- Locks and covers the fold in a drone's arm. Worked by bare hand, never leaves the arm.
- Datum: x outward along the arm from the hinge pin.
- Fixed root: male thread M30 × 1.5 from x = -19 to -10, then 27.1 across to x = 6.6, where the moving tongue butts.
- Tongue: 27.1 across to x = 28, then a 45° cone down to the 25 mm tube at x = 29. An O-ring at x = 23 stands 27.8 across.
- Task: press the butt faces together with 500 N or more at 3 N m.
- Opened, it slides out along the tube until it meets a socket at x = 109. Its inner end must then be beyond x = 15.
- 38 N of thrust acts at x = 190.
- Rain, grit, gloves off. 1,600 a year.

The collar is a union nut: it screws onto the root and pulls the tongue by the cone. With 0.15 friction, thread and cone take about 5.5 N mm per newton, so 3 N m gives some 550 N.

It is turned from 6061 tube, with thread, sleeve and cone in one chucking so that they run true. The thread has six turns, then a relief. A 27.2 bore follows, 0.1 larger than both spigots, so the sleeve also backs up the joint in bending, and it squeezes the O-ring, which stops the collar from creeping.

Beyond the cone a tail runs to x = 55, guided on the tube by two 25.3 lips and relieved to 29.3 between them. The whole is 74 long, so when open its inner end stands at x = 35.

The grip is 36.5 across with eight flutes 1.6 deep for wet fingers. The rest is slimmed to 31.5.

The model, in CadQuery:

```python
"""Collar. A union nut: it screws onto the root and draws the tongue by its cone, so that the fold's faces butt with some 550 N at 3 N m."""

import cadquery as cq

BREAK = 0.5  # lead-in chamfers and broken edges
TUBE_D = 25
TUBE_FROM = 29
COLLAR_FROM, COLLAR_TO, GRIP_TO, GRIP_D, COLLAR_D = -19, 55, 7.5, 36.5, 31.5
FLUTES, FLUTE_R, FLUTE_DEPTH = 8, 10, 1.6
SLEEVE_BORE = 27.2
TAIL_BORE = 25.3
TAIL_LIP = 3
TAIL_ROOM_D = 29.3
THREAD_D, THREAD_PITCH, COLLAR_TURNS, RELIEF_D, RELIEF_L = 30, 1.5, 6, 30.2, 3  # M30 x 1.5, greased
THREAD_TO = COLLAR_FROM + COLLAR_TURNS * THREAD_PITCH


def half_section(profile):
    """The face that turns into a round piece; profile: (place along the axis, diameter) all round it."""
    return cq.Workplane("XY").polyline([(a, d / 2) for a, d in profile]).close()


def on_cone(diameter):
    """Where the cone of 45 degrees, by which the collar draws the tongue, has that diameter."""
    return TUBE_FROM - (diameter - TUBE_D) / 2, diameter


COLLAR_GRIP = [(COLLAR_FROM, GRIP_D - 3), (COLLAR_FROM + 2.5, GRIP_D)]
COLLAR_SLEEVE = [(COLLAR_TO, COLLAR_D - 2 * BREAK), (COLLAR_TO - BREAK, COLLAR_D), (GRIP_TO, COLLAR_D), (GRIP_TO, GRIP_D - 2), (GRIP_TO - 1, GRIP_D)]
RELIEF_TO, TAIL_ROOM, THREAD_CORE = THREAD_TO + RELIEF_L, (TUBE_FROM + TAIL_LIP, COLLAR_TO - TAIL_LIP), THREAD_D - 1.6
COLLAR_NUT = [(COLLAR_FROM, THREAD_D + 2 * BREAK), (COLLAR_FROM + BREAK, THREAD_D), (THREAD_TO, THREAD_D), (THREAD_TO, RELIEF_D), (RELIEF_TO, RELIEF_D)]
COLLAR_BORE = [(RELIEF_TO, THREAD_CORE), (RELIEF_TO + 1.5, SLEEVE_BORE), on_cone(SLEEVE_BORE), on_cone(TAIL_BORE)]
COLLAR_TAIL = [(TAIL_ROOM[0], TAIL_BORE), (TAIL_ROOM[0], TAIL_ROOM_D), (TAIL_ROOM[1], TAIL_ROOM_D), (TAIL_ROOM[1], TAIL_BORE), (COLLAR_TO, TAIL_BORE)]
FLUTE_AT = GRIP_D / 2 - FLUTE_DEPTH + FLUTE_R

section = half_section(COLLAR_NUT + COLLAR_BORE + COLLAR_TAIL + COLLAR_SLEEVE + COLLAR_GRIP[::-1])
flutes = (
    cq.Workplane("YZ")
    .workplane(offset=COLLAR_FROM)
    .polarArray(FLUTE_AT, 0, 360, FLUTES)
    .circle(FLUTE_R)
    .extrude(GRIP_TO - COLLAR_FROM + 1)
)
collar = section.revolve(360, (0, 0, 0), (1, 0, 0)).cut(flutes)

result = collar
```
